Our wrist force sensor has four quartz elements round a square post. Each needs a plate that clamps it against the post and then carries the sensor's cover. Apart from the clamping screws, element and plate must form the only path for force, since anything else that touches falsifies the reading.

From the sensor's axis, heights from the base's floor:

- Post face: 17 out. Element: 4 thick, 10 wide and 5 high, centred 8.1 up.
- Two M3 clamping screws into the post, at heights 4 and 12.2, together pulling 6 kN.
- Post top: 15 up. The cover's underside is flat and rests on the plate 16 up.
- Cover screws: M3 from above, 24 out and 8 to each side, reaching 7.2 into the plate.
- Cover's skirt: inner radius 31.5, which also has to clear the clamping screws' 3 mm heads.

The hand adds up to 10 N m of bending, shared by the four. Quantity: 400 a year.

Clamping governs here. Ten newton metres across two opposite elements, 38 mm apart, is only 263 N, against 6 kN from the screws. It runs along the post's face, so friction has to hold it: at a friction of 0.1 the 6 kN hold 600 N, 2.3 times as much.

The plate is a piece of 304 flat bar, 24 × 15 × 6 mm, sawn, drilled and tapped. It has no shape that would call for milling. But the face that presses on the element must be ground flat after drilling: 6 kN on 50 mm² shorten the quartz by only about 6 µm, so a burr or a bump of that height would put the load on one spot and could crack it.

The screws pull 4.1 mm above and below the element's middle and bend the plate over it. With 3 kN each that is about 8,600 N mm on some 141 mm³, or 60 MPa if the full width shares it, well under the steel's yield. At 6 mm thick, the screw heads end 30 mm from the axis, inside the skirt.

The plate starts 1 mm above the floor and ends 1 mm above the post, so it touches neither and holds the cover clear. The two clamping holes are 3.4 mm, free of the screws. The M3 threads in the top are 8.5 mm deep.

CAD program (CadQuery, mm):

```python
"""Sensor wall."""

import math
import cadquery as cq

PITCH = {2: 0.4, 2.5: 0.45, 3: 0.5, 4: 0.7, 5: 0.8, 6: 1, 8: 1.25, 10: 1.5, 12: 1.75}
TAP_DRILL = {2: 1.6, 2.5: 2.05, 3: 2.5, 4: 3.3, 5: 4.2, 6: 5, 8: 6.8, 10: 8.5, 12: 10.2}
CLEAR = {2: 2.4, 2.5: 2.9, 3: 3.4, 4: 4.5, 5: 5.5, 6: 6.6, 8: 9}
POST = 34
POST_TOP = 81
QUARTZ = (10, 5, 4)
PRELOAD_Z = (70, 78.2)
WALL_BAR = (24, 15, 6)
WALL_BOLT_V = 8


def tapped(size, face, end):
    """Blind threads from face to end, drilled two pitches deeper."""
    core = TAP_DRILL[size] / 2
    floor = end - 2 * PITCH[size]
    tip = floor - core * math.tan(math.radians(20))
    return (
        cq.Workplane("XZ")
        .polyline([(0, face), (size / 2, face), (size / 2, end), (core, end), (core, floor), (0, tip)])
        .close()
        .revolve(360, (0, 0), (0, 1))
    )


WALL_IN, WALL_TOP = POST / 2 + QUARTZ[2], POST_TOP + 1
PRELOAD_BOLTS, WALL_BOLTS = [(0, z) for z in PRELOAD_Z], [(WALL_IN + WALL_BAR[2] / 2, way * WALL_BOLT_V) for way in (1, -1)]


def make_sensor_wall():
    """A loose pressure plate: behind it, it touches only its quartz element, which so takes the whole pull of two screws, 6 kN. The cover is bolted onto it afterwards.
    Heights count from the wrist's centre: the base's floor is at z = 66."""
    w, h, t = WALL_BAR
    wall = cq.Workplane("XY", origin=(WALL_IN, 0, WALL_TOP - h)).box(t, w, h, centered=(False, True, False))
    wall = wall.cut(
        cq.Workplane("YZ", origin=(WALL_IN, 0, 0)).pushPoints(PRELOAD_BOLTS).circle(CLEAR[3] / 2).extrude(t)
    )
    thread = tapped(3, WALL_TOP, WALL_TOP - 8.5)
    for x, y in WALL_BOLTS:
        wall = wall.cut(thread.translate((x, y, 0)))
    return wall


result = make_sensor_wall()
```
